Job: keep eight coils off the iron at the front half of a stepper motor's stator, and guide the wires that link them. z = 0 is the stator's front face, positive forward.

The stack is 18 mm long; a second insulator enters from the rear. Its slots lie between octagons 28.6 and 37.8 mm across flats, with pole necks 3.6 mm wide and mouths of 1.7 mm toward the 26 mm bore, which the rotor must pass. Each coil is wound here by needle, under tension, 2.8 mm deep radially and up to 3.3 mm thick. Link wires of two phases cross from coil to coil and must not touch the cap.

The aluminium cap seats on the face outside an octagon of 38.75 mm. Its wall leans in by 3.5 degrees and its floor is at z = 8. A boss about 21 mm across fills the middle. The winding runs at up to 113 °C. Yearly need: 200,000.

One moulding does four jobs: slot liner, pole cover, coil former and wire guide. PA6 V0 flows into thin walls and resists flame; at 113 °C it must be a heat-stabilised grade.

The liners reach 8.8 mm into the slots, so two insulators meet with 0.4 mm between them. Their walls taper from 0.76 to 0.6 mm, because 0.5 degrees of draft on each side lets them leave the mould. Covers 0.6 mm thick lie over the pole ends.

Each coil is held between a cheek, 4.2 mm high, on the bore side and a rim, 4.8 mm high, on the yoke side. The rim is 38.2 mm across flats and leans in with the cap's wall, about 0.3 mm clear of it. At the eight corners it drops to posts 3 mm high. Each bears a 1.2 mm peg up to z = 6.6, behind which the links are hooked, below the cap's floor. One side of the rim is set back, so that the gate's stub stays clear of the cap.

CAD program (build123d, mm):

```python
"""Front insulator. The links from coil to coil are hooked behind its pegs."""

from functools import cache
from math import radians, tan
from build123d import *

FRAME = 42  # NEMA 17 flange
STACK_L = 18
CAST_R = 0.8
DRAFT_OUT = 1
DRAFT_IN = 3.5
POLES = 8
YOKE_FLAT = 18.9
SHOE_FLAT = 14.3
NECK_W = 3.6
SLOT_R = 0.3
LINER_T, LINER_PLAY, LINER_DRAFT = 0.8, 0.04, 0.5
COVER_T = 0.6  # over the poles' ends
LINER_L, LINER_R, LINER_MOUTH_W, COVER_BORE_D = STACK_L / 2 - 0.2, 0.3, 2, 27.6
RIM_FLAT, RIM_H, RIM_GAP_W = 19.1, 4.8, 4  # the rim is cut down to the posts at each corner, where the needle circles them
GATE_FLAT = YOKE_FLAT - LINER_PLAY  # one side of the rim is flush with its liners: the gate's stub stays clear of the cap
CHEEK_T, CHEEK_TOP_T, CHEEK_W, CHEEK_TOP_W, CHEEK_H = 0.9, 0.7, 9.4, 7.4, 4.2
POST_R, POST_D, POST_H = 18.9, 2, 3
PEG_D, PEG_H = 1.2, 3.6  # on the front posts
COIL_IN = 15.3
COIL_OUT = YOKE_FLAT - LINER_T
POLE_PITCH = 360 / POLES
ON_BASE = (Align.CENTER, Align.CENTER, Align.MIN)


def octagon(flat, corner_r=0):
    """An octagon with a side across each pole, flat from the axis."""
    with BuildSketch() as outline:
        RegularPolygon(flat, POLES, major_radius=False, rotation=POLE_PITCH / 2)
        if corner_r:
            fillet(outline.vertices(), corner_r)
    return outline.sketch


def winding_slots(inset, corner_r):
    """The eight rooms between yoke, pole necks and pole shoes, made smaller all round by inset."""
    with BuildSketch() as slots:
        add(octagon(YOKE_FLAT - inset))
        RegularPolygon(SHOE_FLAT + inset, POLES, major_radius=False, mode=Mode.SUBTRACT)
        with PolarLocations(YOKE_FLAT, POLES):
            Rectangle(YOKE_FLAT, NECK_W + 2 * inset, mode=Mode.SUBTRACT)
        fillet(slots.vertices(), corner_r)
    return slots.sketch


def slot_mouths(width):
    """The openings through which the winding needle passes."""
    with BuildSketch() as mouths:
        with PolarLocations(SHOE_FLAT, POLES, start_angle=POLE_PITCH / 2):
            Rectangle(4, width)
    return mouths.sketch


@cache
def insulator():
    """Slot liners below the stator's face; pole covers, coil cheeks, rim and corner posts above it."""
    with BuildSketch() as liners:
        add(winding_slots(LINER_PLAY, 2 * SLOT_R))
        add(winding_slots(LINER_T, LINER_R), mode=Mode.SUBTRACT)
        add(slot_mouths(LINER_MOUTH_W), mode=Mode.SUBTRACT)
    with BuildSketch() as covers:
        add(octagon(COIL_OUT + COVER_T))
        add(winding_slots(LINER_T, LINER_R), mode=Mode.SUBTRACT)
        add(slot_mouths(LINER_MOUTH_W), mode=Mode.SUBTRACT)
        Circle(COVER_BORE_D / 2, mode=Mode.SUBTRACT)
    with BuildPart() as cheek:
        for z, thick, wide in ((0, CHEEK_T, CHEEK_W), (CHEEK_H, CHEEK_TOP_T, CHEEK_TOP_W)):
            with BuildSketch(Plane.XY.offset(z)):
                with Locations((COIL_IN - CHEEK_T / 2, 0)):
                    Rectangle(thick, wide)
        loft()
    with BuildPart() as body:
        extrude(octagon(RIM_FLAT, CAST_R), amount=RIM_H, taper=DRAFT_IN)
        extrude(octagon(COIL_OUT), amount=RIM_H, taper=-LINER_DRAFT, mode=Mode.SUBTRACT)
        with BuildSketch(Plane.XY.offset(POST_H)):
            with PolarLocations(POST_R, POLES, start_angle=POLE_PITCH / 2):
                Rectangle(RIM_GAP_W, RIM_GAP_W)
        extrude(amount=RIM_H - POST_H, taper=-DRAFT_IN, mode=Mode.SUBTRACT)
        with BuildSketch():  # flat for the gate
            with Locations((GATE_FLAT, 0)):
                Rectangle(RIM_GAP_W, FRAME, align=(Align.MIN, Align.CENTER))
        extrude(amount=RIM_H, taper=-LINER_DRAFT, mode=Mode.SUBTRACT)
        extrude(covers.sketch, amount=COVER_T)
        extrude(liners.sketch, amount=-LINER_L, taper=LINER_DRAFT)
        with PolarLocations(0, POLES):
            add(cheek.part)
        with PolarLocations(POST_R, POLES, start_angle=POLE_PITCH / 2):
            Cone(POST_D / 2 + POST_H * tan(radians(DRAFT_OUT)), POST_D / 2, POST_H, align=ON_BASE)
    return body.part


with BuildPart() as body:
    add(insulator())
    with Locations((0, 0, POST_H)), PolarLocations(POST_R, POLES, start_angle=POLE_PITCH / 2):
        Cone(PEG_D / 2, PEG_D / 2 - PEG_H * tan(radians(DRAFT_OUT)), PEG_H, align=ON_BASE)

result = body.part
```
